One half of a piston that seals, guides and cushions in a 32 mm aluminium bore. Distances run along the bore from the piston's middle.

- Face: at 84 mm; it lands on a rubber washer, 13 x 24 mm.
- Seals: piston lip seal 32 x 24 x 5.5; one-way cushion seal 20 x 14 x 4.6.
- Cushion cone: 14 mm, enters 32 mm past the face.
- Axle: 11.97 mm, ends at 47 mm and takes the thrust. Cross pin: 5 mm at 28 mm.
- Metal fork: 17 mm gap, out to 36 mm.
- Steel band, 9 mm wide: underside 9 mm above the axis as far as 37 mm, then rising at 12° to 15.2 mm at 66.5 mm; bends of 80 mm radius.
- Plastic wedge on top of the band, out to 52 mm: 8 mm wide, with a 3 mm fin that rises out of the bore.

Thrust is 643 N, side load 660 N, speed 1 m/s, -10 to 80 °C. After landing it must start with full thrust. 1,600 a year; the mould also serves another cylinder.

Ribs, a cored hollow and a sliding surface in one piece suit moulded acetal. The skirt and seal grooves are then turned and the axle bore reamed, because they need closer fits than the mould gives.

The skirt runs from 37 to 75 mm, so 660 N presses with 0.55 MPa. At 31.8 mm it has 0.2 mm of play; acetal outgrows the bore by 0.17 mm at 80 °C.

A tongue with flats 16.7 mm apart enters the fork. The flats run on to 36.5 mm, 0.5 mm past the fork's end, because the tongue beyond them is 17.4 mm across, 0.4 mm more than the gap. Flats that stop level with the fork leave no end play, and a fork slightly over length won't go in. Ribs 2 mm thick carry the 2.5 mm skirt on the tongue and on the cone's hollow. The skirt is open on top for the band and the wedge, and a 3 mm rib forms the band's ramp.

The axle's bore ends 3 mm short of the hollow, and that floor passes on the thrust. On landing, the washer would close the mouth. A slot across the face, 2 x 0.8 mm, lets air past it to the whole piston.

CAD program (CadQuery, mm):

```python
"""Piston end."""

from math import radians, sqrt, tan
import cadquery as cq

BORE = 32
DEAD_LENGTH = 250
DRAFT, MOULD_ROUND = 0.5, 0.8
HEAD_T = 31
SPIGOT_L = 8
REAM_SHORT = 0.5
SLOT_W = 5
BAND_R = 80  # bends the inner band by 250 MPa
INNER_T, INNER_DIP, INNER_TOE, INNER_RAMP = 0.2, 6.25, 66.5, 12
BEVEL_ANGLE, BAND_SEAT_W = 4, 9.4
BAND_SEAT_Z = sqrt(BORE**2 - BAND_SEAT_W**2) / 2
SLOT_FOOT = BAND_SEAT_Z + (BAND_SEAT_W - SLOT_W) / 2 * tan(radians(BEVEL_ANGLE))
INNER_Z = SLOT_FOOT - INNER_T
BUMPER_T = 2
PISTON_HALF = DEAD_LENGTH / 2 - HEAD_T - SPIGOT_L - BUMPER_T
PISTON_D, PISTON_WALL, PISTON_CHAMFER, PISTON_STOCK = 31.8, 2.5, 0.5, 0.4  # the skirt's play lets acetal grow to 80 C
COLLAR_D, COLLAR_L = 27, 2.5
LIP_GROOVE_D = 24
LIP_GROOVE_W = 6
SHOULDER_X = PISTON_HALF - COLLAR_L - LIP_GROOVE_W
SHOULDER_T, SKIRT_END = 3, 37
MOUTH_D, MOUTH_L = 17, 1.7
FACE_SLOT_W, FACE_SLOT_DEPTH = 2, 0.8  # leads the air from the cushion seal past the bumper, so that the piston starts with its full area
CUSHION_GROOVE_D = 20
CUSHION_GROOVE_W = 5
WELL_D, WELL_X, WELL_TUBE_D = 15.2, 50, 20
TONGUE_D, TONGUE_W, TONGUE_END = 17.6, 16.7, 4
AXLE_HALF = 47
AXLE_BORE, AXLE_DRILL, AXLE_CORE = 12, 11.8, 11.5
PISTON_RIB, RAMP_RIB, RIB_ANGLES = 2, 3, (-150, -90, -35, 35, 90, 150)
BAND_WAY_W, BAND_PLAY, FLAT_END = 10, 0.5, 33
PIN_D = 5
PIN_X = 28
FORK_HALF = 36
FORK_PLAY = 0.5  # lets a fork slightly over length go in


def turned(profile):
    """A body of revolution about x from (radius, x) points."""
    return cq.Workplane("XZ").polyline([(x, r) for r, x in profile]).close().revolve(360, (0, 0, 0), (1, 0, 0))


def wedge(z, height, start, start_half, end, end_half):
    """A block on the height z, symmetric about the xz plane, whose half width changes from start to end along x."""
    return (
        cq.Workplane("XY", origin=(0, 0, z))
        .polyline([(start, start_half), (end, end_half), (end, -end_half), (start, -start_half)])
        .close()
        .extrude(height)
    )


def piston_moulding():
    """The piston end as it leaves the mould, along x, with stock on the faces that are turned."""
    slope, stock = tan(radians(DRAFT)), PISTON_STOCK
    floor, seat, face = SHOULDER_X - SHOULDER_T, AXLE_HALF - stock / 2, PISTON_HALF + stock
    outside, inside, tube, tongue = (PISTON_D + stock) / 2, PISTON_D / 2 - PISTON_WALL, WELL_TUBE_D / 2, TONGUE_D / 2
    collar, groove, mouth = ((d + stock) / 2 for d in (COLLAR_D, LIP_GROOVE_D, MOUTH_D - 2 * stock))
    groove_end, step = PISTON_HALF - COLLAR_L, PISTON_HALF - MOUTH_L - CUSHION_GROOVE_W + stock / 2
    taper = (floor - SKIRT_END) * slope

    outline = [
        (seat, 0), (WELL_X, 0), (WELL_X, WELL_D / 2), (step, WELL_D / 2 + (step - WELL_X) * slope),
        (step, mouth), (face, mouth + 2 * (face - step) * slope),
        (face, collar), (groove_end - stock / 2, collar), (groove_end - stock, groove), (SHOULDER_X + stock, groove),
        (SHOULDER_X + stock / 2, outside + (SHOULDER_X + stock - SKIRT_END) * slope),
        (SKIRT_END, outside), (SKIRT_END, inside), (floor, inside - taper),
        (floor, tube + (floor - WELL_X) * slope), (WELL_X, tube), (seat, tongue),
        (TONGUE_END, tongue - (seat - TONGUE_END) * slope),
        (TONGUE_END, AXLE_CORE / 2), (seat, AXLE_CORE / 2 - (seat - TONGUE_END) * slope),
    ]
    profile = (
        cq.Sketch()
        .polygon(outline + outline[:1])
        .vertices()
        .filter(lambda v: abs(v.X - floor) < 1e-3
                or min(abs(v.X - seat), abs(v.X - WELL_X)) < 1e-3 and 1 < v.Y < tongue - 1)
        .fillet(MOULD_ROUND)
    )
    piston = cq.Workplane("XZ").placeSketch(profile).revolve(360, (0, 0, 0), (1, 0, 0))

    # A slot across the face keeps the mouth open while the piston lies on its bumper
    face_slot = (
        cq.Workplane("YZ", origin=(PISTON_HALF - FACE_SLOT_DEPTH, 0, 0))
        .rect(BORE, FACE_SLOT_W)
        .extrude(FACE_SLOT_DEPTH + stock, taper=-2 * DRAFT)
    )
    piston = piston.cut(face_slot)

    # The skirt is open on top for the inner band
    piston = piston.cut(wedge(tube + 1, tube, floor, BAND_WAY_W / 2, SKIRT_END, BAND_WAY_W / 2 + taper))

    # Ribs carry the skirt on tongue and cushion well; the top one is the inner band's ramp
    for angle, thickness, reach in [*[(a, PISTON_RIB, inside + 1) for a in RIB_ANGLES], (0, RAMP_RIB, PISTON_D / 2 - 1)]:
        rib = wedge(tongue - 0.5, reach - tongue + 0.5, floor + 1, thickness / 2, SKIRT_END, thickness / 2 - taper - slope)
        piston = piston.union(rib.rotate((0, 0, 0), (1, 0, 0), angle))

    # The inner band runs level over the tongue and climbs the ramp to the skirt
    top = INNER_Z - INNER_DIP - BAND_PLAY
    heel = INNER_TOE - INNER_DIP / tan(radians(INNER_RAMP))
    band_path = (
        cq.Sketch()
        .polygon([(0, top), (heel, top), (INNER_TOE, top + INNER_DIP), (PISTON_HALF, top + INNER_DIP),
                  (PISTON_HALF, BORE), (0, BORE), (0, top)])
        .vertices()
        .filter(lambda v: 1 < v.X < PISTON_HALF - 1)
        .fillet(BAND_R)
    )
    piston = piston.cut(cq.Workplane("XZ").placeSketch(band_path).extrude(BAND_WAY_W / 2, both=True))

    # The tongue has a flat on each side for the fork, which runs on a little past the fork's end
    fork_end = FORK_HALF + FORK_PLAY
    for y in (-1, 1):
        flat = (
            cq.Workplane("XY")
            .polyline([(0, y * (TONGUE_W / 2 - fork_end * slope)), (fork_end, y * TONGUE_W / 2),
                       (fork_end, y * tube * 2), (0, y * tube * 2)])
            .close()
            .extrude(tube, both=True)
        )
        piston = piston.cut(flat)
    band_flat = (
        cq.Workplane("XZ")
        .polyline([(0, top - FLAT_END * slope), (FLAT_END, top), (FLAT_END, BORE), (0, BORE)])
        .close()
        .extrude(BAND_WAY_W / 2, both=True)
    )
    return piston.cut(band_flat)


skirt, collar, mouth, c = PISTON_D / 2, COLLAR_D / 2, MOUTH_D / 2, PISTON_CHAMFER
groove_end, cushion_end = PISTON_HALF - COLLAR_L, PISTON_HALF - MOUTH_L - CUSHION_GROOVE_W
moulding = piston_moulding()
axle_bore = turned([(0, TONGUE_END), (AXLE_BORE / 2 + c, TONGUE_END), (AXLE_BORE / 2, TONGUE_END + c), (AXLE_BORE / 2, AXLE_HALF - REAM_SHORT),
                    (AXLE_DRILL / 2, AXLE_HALF - REAM_SHORT), (AXLE_DRILL / 2, AXLE_HALF), (0, AXLE_HALF)])
turned_shape = turned([(0, 0), (skirt, 0), (skirt, SHOULDER_X - c), (skirt - c, SHOULDER_X), (LIP_GROOVE_D / 2, SHOULDER_X), (LIP_GROOVE_D / 2, groove_end),
                       (collar, groove_end), (collar, PISTON_HALF - c), (collar - c, PISTON_HALF), (mouth, PISTON_HALF), (mouth, PISTON_HALF - MOUTH_L),
                       (CUSHION_GROOVE_D / 2, PISTON_HALF - MOUTH_L), (CUSHION_GROOVE_D / 2, cushion_end), (0, cushion_end)])
pin_hole = cq.Workplane("XZ").center(PIN_X, 0).circle(PIN_D / 2).extrude(TONGUE_W, both=True)

result = moulding.intersect(turned_shape).cut(axle_bore).cut(pin_hole)
```
